- **Job:** drive the pushers of an insertion head, and carry a hollow shaft along for the first 55.2 mm of a 65.6 mm stroke. Six strokes a second.
- **Datum:** lower end of the hollow shaft, head raised, heights upward.
- **Hollow shaft:** bore 12 mm, from 0 to 217.7 mm.
- **Coupling:** three 6 mm balls at 130 mm, 120° apart in the hollow shaft's wall. A bush outside keeps their centres 6.95 mm from the axis. After 55.2 mm the hollow shaft stops, and a recess lets each ball move 2.2 mm outward; it must then let go by itself.
- **Pusher yoke:** top face at -2 mm, M8 thread 13 mm deep. It must sit tight and square.
- **Clevis:** underside at 238 mm, M8 thread 14 mm deep. It is turned to set the pushers' depth, then locked.
- **Loads:** 352 N through the balls when two leads are cut; about 4,000 N from the clevis in a jam 1 mm before the end of the stroke. A lever drives the clevis through a greased slide block, on a pin 32.8 mm above the clevis's underside; at the jam the lever slopes 7.2°, and so pushes sideways too.
- Greased, indoors. 60 a year.

The balls decide this shaft. They must carry 352 / 3 = 117 N each along the axis, then leave without help. A square groove would trap them. I turn a round race of 3.3 mm radius, which lies close round the 3 mm radius of the balls, between flanks at 50° to the axis. Once the recess opens, the push itself drives the balls out. The root is 7.8 mm across and leaves 0.05 mm under them.

The barrel is ground to 11.96 mm, for 0.04 mm of play in the hollow shaft. 42CrMo4 can be induction-hardened on barrel and race, where things slide and roll, while the threads stay tough.

At the bottom an 11 mm M8 stud pulls the yoke against a full shoulder. The upper stud is M10 × 1 and 22 mm long: it leaves room for a jam nut under the clevis and still reaches 12 mm into it.

The weakest sections are the reliefs beside the threads. At the lower one, 6.2 mm across, a jam gives 4,000 N / 30.2 mm² = 132 N/mm² along the axis, which this steel carries easily. But the jam also bends the upper relief. The lever's slope pushes the clevis sideways with 4,000 N × tan 7.2° = 505 N, and friction of 0.1 in the slide block adds 400 N. The pin is 42 mm above the relief: 905 N × 42 mm = 38,000 N mm. On an M8 stud, whose 6.2 mm relief has a section modulus of 23.4 mm³, that would be 1,620 N/mm². Quenched and tempered, 42CrMo4 yields at about 900 N/mm².

So the upper thread is M10 × 1, with a relief of 8.2 mm. Bending and thrust together then give 38,000 / 54.1 + 4,000 / 52.8 = 780 N/mm², which holds. The thread is fine because a coarse M10 has its root at 8.16 mm. Its relief would have to go down to 7.7 mm, and would see 38,000 / 44.8 + 4,000 / 46.6 = 934 N/mm².

I ask the clevis's designer for an M10 × 1 thread in place of the M8, still 14 mm deep. The jam nut is a thin M10 × 1, 5 mm high.

The model, in CadQuery:

```python
"""Inner shaft. Its hardened groove is a race that fits the balls."""

from math import cos, radians, sin, tan
import cadquery as cq

RUN = 0.04
YOKE_Z = 258
BALL_Z = 388
SHAFT_D = 12
CLEVIS_Z = 496
BALL_GROOVE = (7.8, 3.3, 50)
SHAFT_L = CLEVIS_Z - 10 - YOKE_Z
SHAFT_STUDS = (13, 22)
RETURN_PAD_T = 2


def stud(d, shoulder, tip):
    """The profile of a threaded end from its relief to its chamfered tip."""
    way, root = 1 if tip > shoulder else -1, d / 2 - 0.9
    return [(root, shoulder), (root, shoulder + 2 * way), (d / 2, shoulder + 2 * way), (d / 2, tip - 0.9 * way), (root, tip), (0, tip)]


r, groove, (root, race, flank) = (SHAFT_D - RUN) / 2, BALL_Z - YOKE_Z, BALL_GROOVE
apex = root / 2 + race - race / cos(radians(flank))
mouth = (r - apex) / tan(radians(flank))
# where the race runs into its flanks
race_r = root / 2 + race - race * cos(radians(flank))
race_z = race * sin(radians(flank))

result = (
    cq.Workplane("XZ")
    .polyline([*stud(8, -RETURN_PAD_T, -SHAFT_STUDS[0])[::-1], (r, -RETURN_PAD_T), (r, groove - mouth), (race_r, groove - race_z)])
    .threePointArc((root / 2, groove), (race_r, groove + race_z))
    .polyline([(r, groove + mouth), (r, SHAFT_L), *stud(10, SHAFT_L, SHAFT_L + SHAFT_STUDS[1])], includeCurrent=True)  # M10 x 1: a jam bends this stud
    .close()
    .revolve(360, (0, 0, 0), (0, 1, 0))
)
```
